Two gripper jaws slide in opposite directions, and this gear between them must keep the work centred. One per gripper, 400 a year.

From the gear's axis, the racks' pitch lines lie 19.5 mm to either side. The racks have module 1.5 and a pressure angle of 20°. Each jaw travels 100 mm. The gear runs in grease on a hard 19.95 mm pin, in a round chamber 46 across and 18.1 tall. It may touch the chamber's floor, and the cover above over its middle 30 mm. The racks' teeth stand from 0 to 17.5 mm above that floor or a little more.

Normally each jaw has its own drive. If one meets the work first, up to 2,494 N crosses the gear from rack to rack. Each mesh may have about 0.03 mm of backlash. The jaws' teeth are not ground after hardening, so expect small differences between sets.

A pitch radius of 19.5 mm at module 1.5 means 26 teeth. At 16 mm wide the tooth root sees 2,494 / (16 x 1.5 x 0.35), about 300 MPa, in the worst case. Case-hardened 16MnCr5 carries that and gives a hard flank.

The blank is turned, hobbed on its bore, hardened, then ground in the bore and on both hubs. The 0.03 mm of backlash all comes off this gear's teeth. The racks differ a little, so gears are sorted by size and picked to suit their jaws, which is cheaper than grinding teeth.

The tips reach 42 mm across, 2 mm clear of the chamber wall. Flat hubs, 28 across and 0.9 high, stand out on both faces. They take the end contact and keep the teeth off floor and cover. Overall height is 17.8 mm, for 0.3 of float. The 20 mm bore has lead-ins at both ends and 0.05 of play on the pin.

The model, in CadQuery:

```python
"""Pinion."""

from math import acos, cos, pi, radians, sin, tan
import cadquery as cq

LEAD_IN = 0.5
EDGE_BREAK = 0.3
MODULE, TEETH, PRESSURE_ANGLE = 1.5, 26, 20
BACKLASH = 0.03  # of one mesh; it all comes off the pinion, which is graded over rolls and picked to suit its two jaws
PINION_W = 16
HUB_D = 28
HUB_H = 0.9
SHAFT_D = 20
PITCH_R, PITCH = MODULE * TEETH / 2, pi * MODULE
PINION_L = PINION_W + 2 * HUB_H


def seat(d, depth, lead=EDGE_BREAK):
    return [(d / 2 + lead, 0), (d / 2, lead), (d / 2, depth)]


def hole(outline, above=2):
    """The room of a stepped hole, given as (radius, depth); it starts above the face, to clear a slope."""
    top = outline[0][1] - above
    points = [(0, top), (outline[0][0], top), *outline, (0, outline[-1][1])]
    return cq.Workplane("XZ").polyline(points).close().revolve(360, (0, 0, 0), (0, 1, 0))


def pinion_teeth():
    """Involute teeth, the first on +x."""
    base, root, tip = PITCH_R * cos(radians(PRESSURE_ANGLE)), PITCH_R - 1.25 * MODULE, PITCH_R + MODULE

    def roll(r):
        return tan(acos(base / r)) - acos(base / r)

    def at(r, angle):
        return cq.Vector(r * cos(angle), r * sin(angle), 0)

    radii = [base + (tip - base) * (k / 5) ** 1.5 for k in range(6)]
    flank = [(r, (PITCH / 2 - BACKLASH) / 2 / PITCH_R + roll(PITCH_R) - roll(r)) for r in radii]
    step, foot = 2 * pi / TEETH, flank[0][1] + 0.2 * MODULE / root
    edges = []
    for middle in (k * step for k in range(TEETH)):
        for way in (1, -1):
            start = middle + way * flank[0][1]
            edges.append(cq.Edge.makeSpline([at(r, middle + way * angle) for r, angle in flank]))
            edges.append(cq.Edge.makeTangentArc(at(base, start), at(-1, start), at(root, middle + way * foot)))
        edges.append(
            cq.Edge.makeThreePointArc(at(tip, middle - flank[-1][1]), at(tip, middle), at(tip, middle + flank[-1][1]))
        )
        edges.append(
            cq.Edge.makeThreePointArc(at(root, middle + foot), at(root, middle + step / 2), at(root, middle + step - foot))
        )
    return cq.Wire.assembleEdges(edges)


bore = hole(seat(SHAFT_D, PINION_L / 2, LEAD_IN))

result = (
    cq.Workplane("XY")
    .add(pinion_teeth())
    .toPending()
    .extrude(PINION_W)
    .translate((0, 0, HUB_H))
    .union(cq.Workplane("XY").circle(HUB_D / 2).extrude(PINION_L))
    .cut(bore)
    .cut(bore.rotate((0, 0, 0), (1, 0, 0), 180).translate((0, 0, PINION_L)))
)
```
